The lower front of a benchtop instrument is closed by one panel that hides the chassis and all its fixings. The datum is the middle of the front face, 160 mm above the bench; the face leans back 9 degrees and bows across the width with a radius of 1,500 mm, and the neighbouring covers continue it. These covers end 111.4 mm to each side, and a deck rim lies 1 mm above the datum. Below, the panel may run down to 145 mm along the face. A flat steel wall, 2 mm thick, stands parallel to the face and 20 mm behind it, with 4.8 mm holes 88 mm to each side, at 32 and 85 mm below the datum. Wiping with ethanol and the push of a hand are all it meets. Yearly need: 1,500.

A bowed, visible face with hidden fixings calls for an injection moulding, here in PC-ABS V0.

The panel is 221.8 mm wide at its face, which leaves a 0.5 mm seam at each side. The top edge comes closest to the deck rim in the middle, and leaves 0.44 mm there; an edge 0.4 mm higher would leave 0.05 mm, less than the moulding's tolerance. Four bosses stand on its back and end in one plane, 20 mm behind the face, so they land flat on the steel wall although the panel is bowed. They are cored 3.3 mm for 4.2 mm tapping screws driven from behind. The coring stops short of the panel's back, so it takes nothing from the wall in front of each boss. The sunk field does: at the upper bosses it leaves 2.5 mm, and 1.7 mm under the stripes. The boss walls are 2.9 mm thick at the root and can draw sink marks there, which the first mouldings must be checked for.

The wall is 4 mm thick because the front carries a sunk field with waves and stripes. The field is deepest at the top and fades out toward the foot; with the 0.8 mm pattern, about 1.6 mm remains at the thinnest place. The sides taper 1 degree for release. The edges of the field and its pattern, up to 2.4 mm high, taper at least 1 degree too, and open toward the front; without taper they would grip the mould as the panel shrinks. The lower edge is free and curves down in the middle.

The part in CadQuery (millimetres):

```python
"""Front panel. The origin lies on the bench, 124 mm behind the brief's datum, which is the origin of FACE."""

import math
import cadquery as cq

WAIST = 160
LEAN, FACE_R = 9, 1500
FACE = cq.Plane((0, -124, WAIST), (1, 0, 0), (0, math.sin(math.radians(LEAN)), math.cos(math.radians(LEAN))))
PANEL_HALF = 111
PANEL_T, PANEL_FOOT, PANEL_BELLY = 4, 31, 25
WAVE = [(-106, 137), (-81, 136), (-34, 124), (16, 93), (48, 79), (106, 67)]
RIPPLE = [(-106, 78), (-87, 75), (-68, 67), (-50, 51)]
FRONT_WALL = 20
PANEL_BOSSES = [(x, z) for x in (-88, 88) for z in (-85, -32)]  # on the leaning face


def on_face(setback, x=0, z=0):
    """The leaning front as a sketch plane: x across, y up from the waist, z forward."""
    return cq.Plane(FACE.toWorldCoords((x, setback, z)), (1, 0, 0), FACE.yDir * -1)


def behind_face(setback):
    """All that lies behind the leaning, slightly bowed front."""
    side = setback + FACE_R - math.sqrt(FACE_R**2 - 200**2)
    return (
        cq.Workplane(FACE)
        .workplane(offset=-220)
        .moveTo(-200, side)
        .threePointArc((0, setback), (200, side))
        .lineTo(200, 360)
        .lineTo(-200, 360)
        .close()
        .extrude(500)
    )


def boss(plane, length, d=8.6, bore=3.3, depth=None):
    """A drafted screw boss from the plane along its normal, cored from that end."""
    depth = depth or length
    body = cq.Solid.makeCone(d / 2, d / 2 + length * 0.01, length, plane.origin, plane.zDir)
    core = cq.Solid.makeCone(bore / 2, bore / 2 - depth * 0.01, depth, plane.origin, plane.zDir)
    return cq.Workplane(obj=body).cut(cq.Workplane(obj=core))


def panel_relief():
    """The sunk field, which fades out toward the foot, with its waves and stripes."""
    wave, ripple = ([(x, z - WAIST) for x, z in line] for line in (WAVE, RIPPLE))
    plain = (
        cq.Workplane(on_face(-2))
        .spline(wave)
        .lineTo(106, -130)
        .lineTo(-50, -130)
        .lineTo(*ripple[-1])
        .spline(ripple[::-1])
        .close()
        .extrude(-12)
    )
    pattern = (
        cq.Workplane(on_face(-2))
        .center(0, 89 - WAIST)
        .rarray(1, 7.5, 1, 13)
        .rect(204, 3.7)
        .extrude(-12, taper=1)
        .cut(plain)
    )
    for line in (WAVE, RIPPLE):
        band = cq.Workplane(on_face(-2))
        for setback, draft in ((-2, 0), (10, 0.33)):  # 1 degree where the line is steepest
            upper, lower = ([(x, z - WAIST + dz) for x, z in line] for dz in (0.5 - draft, draft - 5))
            band = (
                band.copyWorkplane(cq.Workplane(on_face(setback)))
                .spline(upper)
                .lineTo(*lower[-1])
                .spline(lower)
                .moveTo(*upper[0])
                .lineTo(*lower[0])
                .wire()
            )
        pattern = pattern.union(band.loft(ruled=True))
    end = (  # tapers the pattern where it stops at the ripple's lower end
        cq.Workplane(FACE)
        .workplane(offset=-120)
        .polyline([(-49.93, -4), (-50.21, 12), (-40, 12), (-40, -4)])
        .close()
        .extrude(14)
    )
    pattern = pattern.cut(end).cut(field_floor(0.8))

    outline = cq.Sketch().push([(0, -73)]).rect(212, 112).reset().vertices().fillet(9)
    limit = cq.Workplane(on_face(-2)).placeSketch(outline).extrude(-12, taper=1)
    return limit.cut(field_floor(0)).union(pattern).intersect(limit)


def field_floor(depth):
    """All that lies behind the floor of the field, which is bowed like the front."""
    sag = PANEL_HALF**2 / (2 * FACE_R)
    pivot = FACE.toWorldCoords((0, 0, -116))
    return (
        cq.Workplane(FACE)
        .workplane(offset=-150)
        .bezier([(-PANEL_HALF, depth + sag), (0, depth - sag), (PANEL_HALF, depth + sag)])
        .lineTo(PANEL_HALF, 30)
        .lineTo(-PANEL_HALF, 30)
        .close()
        .extrude(160)
        .rotate(pivot, pivot + cq.Vector(1, 0, 0), -1)
    )


panel = (
    cq.Workplane(on_face(-2))
    .moveTo(-PANEL_HALF, PANEL_FOOT - WAIST - 1)
    .threePointArc((0, PANEL_BELLY - WAIST - 1), (PANEL_HALF, PANEL_FOOT - WAIST - 1))
    .lineTo(PANEL_HALF, 0.6)  # the deck rim lies at 1
    .lineTo(-PANEL_HALF, 0.6)
    .close()
    .extrude(-14, taper=1)
    .intersect(behind_face(0))
    .cut(behind_face(PANEL_T))
    .cut(panel_relief())
)
for x, z in PANEL_BOSSES:
    panel = panel.union(boss(on_face(FRONT_WALL, x, z), 14.2, depth=13))

result = panel
```
